Standing on a steel elbow, this line carries photoresist to and from a valve block above it and also holds that block up, about 0.2 kg with its centre 12 mm off the elbow's upright axis. Take the bottom of the elbow's upright socket as zero: the block's socket lies on an axis that leans 12.5° from the vertical, meets the upright axis 20.3 mm up, and ends 21.6 mm beyond that meeting point. Both sockets take 3/8 inch (9.53 mm) tube, and their nuts need 16.8 mm of straight tube at the elbow and 18 mm at the block. Pressure is 4 bar, with 8.6 bar if the line is shut; solvents include NMP and PGMEA, and 300 a year are wanted.

Resist and solvents call for a fluoropolymer, and PFA can be formed warm. I take standard tube, 9.525 outside with a 1.6 wall. At 8.6 bar the hoop stress is 0.86 x 6.3 / (2 x 1.6) = 1.7 MPa.

The nuts settle the shape. With 20.3 mm to the corner and 16.8 mm inside the lower nut, a bend may use only 3.5 mm of that leg. A radius of 30 uses 30 x tan 6.25° = 3.3 mm, which leaves 17.0 mm straight below and 18.3 mm above. A radius of 35 would run into the lower nut.

The tube is only 42 mm long, most of it inside the nuts, so little is left free to sway under the block. The block's weight, 12 mm off the upright axis, bends it by less than 1 MPa.

The model, in CadQuery:

```python
"""Riser tube."""

from math import cos, radians, sin, tan
import cadquery as cq

SIDE_PORT_Z = 184.5
TUBE_D = 9.525
TUBE_WALL = 1.6
TUBE_BEND = 30
ELBOW_SHORT = 27  # from the middle to a nut's outer end
TUBE_IN = 16.8
BLOCK_H = 31.75
BLOCK_UP = 56.5
RISER_KNEE_Z, RISER_BEND, RISER_TOWARD = 215, 12.5, 218
CONNECTOR_OUT = 27
PFA_SOCKET = 8

# Lengths from the tube's lower end to the knee, and from the knee to its upper end
lower = RISER_KNEE_Z - (SIDE_PORT_Z + ELBOW_SHORT - TUBE_IN)
upper = BLOCK_UP - BLOCK_H / 2 - CONNECTOR_OUT + PFA_SOCKET

bend, toward = radians(RISER_BEND), radians(RISER_TOWARD)
setback = TUBE_BEND * tan(bend / 2)

# The upright plane the tube bends in: x towards the lean, y up
bend_plane = cq.Plane(
    origin=(0, 0, 0),
    xDir=(cos(toward), sin(toward), 0),
    normal=(sin(toward), -cos(toward), 0),
)
path = (
    cq.Workplane(bend_plane)
    .moveTo(0, 0)
    .lineTo(0, lower - setback)
    .tangentArcPoint((setback * sin(bend), lower + setback * cos(bend)), relative=False)
    .lineTo(upper * sin(bend), lower + upper * cos(bend))
)

result = (
    cq.Workplane("XY")
    .circle(TUBE_D / 2)
    .circle(TUBE_D / 2 - TUBE_WALL)
    .sweep(path)
)
```
